- Turntable of a mixer valve. It carries the rocking stem and turns the disc carrier with it. Datum: the stem's pivot; minus is down.
- Stem: 10 mm square on a 5 × 20 pin. It stands upright when shut and leans 25° back when open. Its lower arm stops against faces 6.6 in front of and behind the pivot, at −7.3 to −10.3, with 850 N.
- Carrier: top at −16.35; guides on it 14.4 across, 14 long and 4 high slide 3 mm each way. It pushes up with about 160 N from the seals under the valve's discs. Water adds to that while the valve is shut: about 270 N in all at 6 bar, and 620 N on test at 25 bar.
- Housing: bore 22.2 at its foot, narrowing to 21.85 at +7.5, where it ends. A conical seat rises inwards at 30° from 28 mm across at −9.45. Stop blocks from −12.05 to −9.25, inner radius 14.4, stand 60° either side of front and rear; the wall is at radius 17.8.
- Swing 45° each way, 7.5 Nm at the stops.
- Up to 60 °C; 50,000 a year.

It slides on its seat and its rails for the valve's whole life, so I mould it in acetal and have both greased with silicone at assembly: housing and carrier are glass-filled, and their fibres would scour it dry.

- **Centring:** a flange 28 across with a 30° cone. The carrier's push seats it, so the 22 mm barrel needs no close fit.
- **Swing:** two lugs, ±15° and out to radius 17.3, meet the blocks after 45°.
- **Slot:** 10.2 wide and 13 long at its waist, 1.5 above the pivot, where the mould halves meet; it opens 0.6° both ways. Its lower ends stop the stem. Corners have round reliefs, since 850 N there is the worst load. The upper rear is open for the leaning stem.
- **Pin:** holes 0.08 under size grip it. Flats 18 apart leave 3.9 mm cheeks, and the pin's ends stand 1 mm proud, so the housing's bore shuts it in.
- **Rails:** 14.5 apart, 20 long and 4.3 deep. They guide the carrier and take its thrust on some 80 mm², at about 3.4 MPa in use and just under 8 MPa on test.

The part in CadQuery (millimetres):

```python
"""Stem holder. Its origin is the pivot."""

from math import cos, radians, sin, tan
import cadquery as cq

HOLDER_D = 22
HOLDER_FLATS = 18
FIT, PLAY, CLEAR = 0.1, 0.2, 0.3  # of the carrier's guides, of the stem in its slot, and of faces that don't touch
PLATE_T = 4.5
FLOAT = 0.25
DISC_T = 5
CARRIER_T = 3.4
BOSS_W = 14.4
BOSS_H = 4
RAIL_W = 2.2
RAIL_L = 20
FLANGE_D = 28
FLANGE_T = 2.6
LUG_D = 34.6
LUG_ANGLE = 15
SEAT_ANGLE, SEAT_R = 30, 2  # the carrier's push presses the conical flange into the housing's seat, which centres it without play
PIVOT_Z = 34.5
HOLDER_Z = 42.5
SLOT_L = 13
SLOT_R = 1
WAIST = 1.5
PIN_D = 5
GRIP = 0.08
STEM_W = 10
FIXED_Z = PLATE_T + FLOAT
MOVING_Z = FIXED_Z + DISC_T
CARRIER_Z = MOVING_Z + DISC_T
RAIL_Z = CARRIER_Z + CARRIER_T
FLANGE_Z = RAIL_Z + BOSS_H + CLEAR
DRAFT = 0.6
SEAT_SLOPE = tan(radians(SEAT_ANGLE))
SEAT_H = (FLANGE_D - HOLDER_D) / 2 * SEAT_SLOPE / (1 - SEAT_SLOPE * tan(radians(DRAFT)))  # up to the drafted wall


def lean(height):
    """How far a drafted wall leans in over this height."""
    return height * tan(radians(DRAFT))


foot, flange, top = (z - PIVOT_Z for z in (FLANGE_Z, FLANGE_Z + FLANGE_T, HOLDER_Z))
rail_h, slot_w = FLANGE_Z - RAIL_Z, STEM_W + PLAY

holder = (
    cq.Workplane("XZ", origin=(0, 0, flange))
    .polyline([
        (0, 0),
        (FLANGE_D / 2, 0),
        (HOLDER_D / 2 - lean(SEAT_H), SEAT_H),
        (HOLDER_D / 2 - lean(top - flange), top - flange),
        (0, top - flange),
    ])
    .close()
    .revolve(360, (0, 0), (0, 1))
    .edges(cq.selectors.NearestToPointSelector((0, 0, flange + SEAT_H)))
    .fillet(SEAT_R)
)

# flats keep the cheeks' wall even
flats = (
    cq.Workplane("XY", origin=(0, 0, flange))
    .rect(LUG_D, HOLDER_FLATS + 2 * lean(-flange))
    .extrude(top - flange, taper=DRAFT)
)
holder = holder.intersect(flats)

# flange with the two lugs of the swing
lug_x, lug_y = (LUG_D / 2 * f(radians(LUG_ANGLE)) for f in (cos, sin))
lug = (
    cq.Workplane("XY", origin=(0, 0, foot))
    .moveTo(0, 0)
    .lineTo(lug_x, -lug_y)
    .threePointArc((LUG_D / 2, 0), (lug_x, lug_y))
    .close()
    .extrude(FLANGE_T)
)
plate = (
    cq.Workplane("XY", origin=(0, 0, foot))
    .circle(FLANGE_D / 2)
    .extrude(FLANGE_T)
    .union(lug)
    .union(lug.rotate((0, 0, 0), (0, 0, 1), 180))
)
holder = holder.union(plate)

# rails of the carrier
rail_y = (BOSS_W + FIT - 2 * lean(rail_h) + RAIL_W) / 2
rail = (
    cq.Workplane("XY", origin=(0, rail_y, foot))
    .placeSketch(cq.Sketch().rect(RAIL_L, RAIL_W).vertices().fillet(0.6))
    .extrude(-rail_h, taper=DRAFT)
)
holder = holder.union(rail).union(rail.mirror("XZ"))

# its ends stop the stem down at the flange; round reliefs take the notch out of its corners
for z in (foot, top):
    slot = cq.Workplane("XY", origin=(0, 0, WAIST)).rect(SLOT_L, slot_w).extrude(z - WAIST, taper=-DRAFT)
    reliefs = (
        cq.Workplane("XY", origin=(0, 0, WAIST))
        .rarray(SLOT_L - 1.2 * SLOT_R, slot_w - 1.2 * SLOT_R, 2, 2)
        .circle(SLOT_R)
        .extrude(z - WAIST, taper=-DRAFT)
    )
    holder = holder.cut(slot).cut(reliefs)

# the open stem leans out at the rear
notch = (
    cq.Workplane("YZ", origin=(SLOT_R - SLOT_L / 2, 0, WAIST + top / 2))
    .placeSketch(
        cq.Sketch()
        .trapezoid(slot_w + 2 * CLEAR - 2 * lean(top), top, 90 + DRAFT)
        .vertices("<Y")
        .fillet(SLOT_R)
    )
    .extrude(-HOLDER_D)
)
pin = cq.Workplane("XZ").circle((PIN_D - GRIP) / 2).extrude(FLANGE_D / 2, both=True)

result = holder.cut(notch).cut(pin)
```
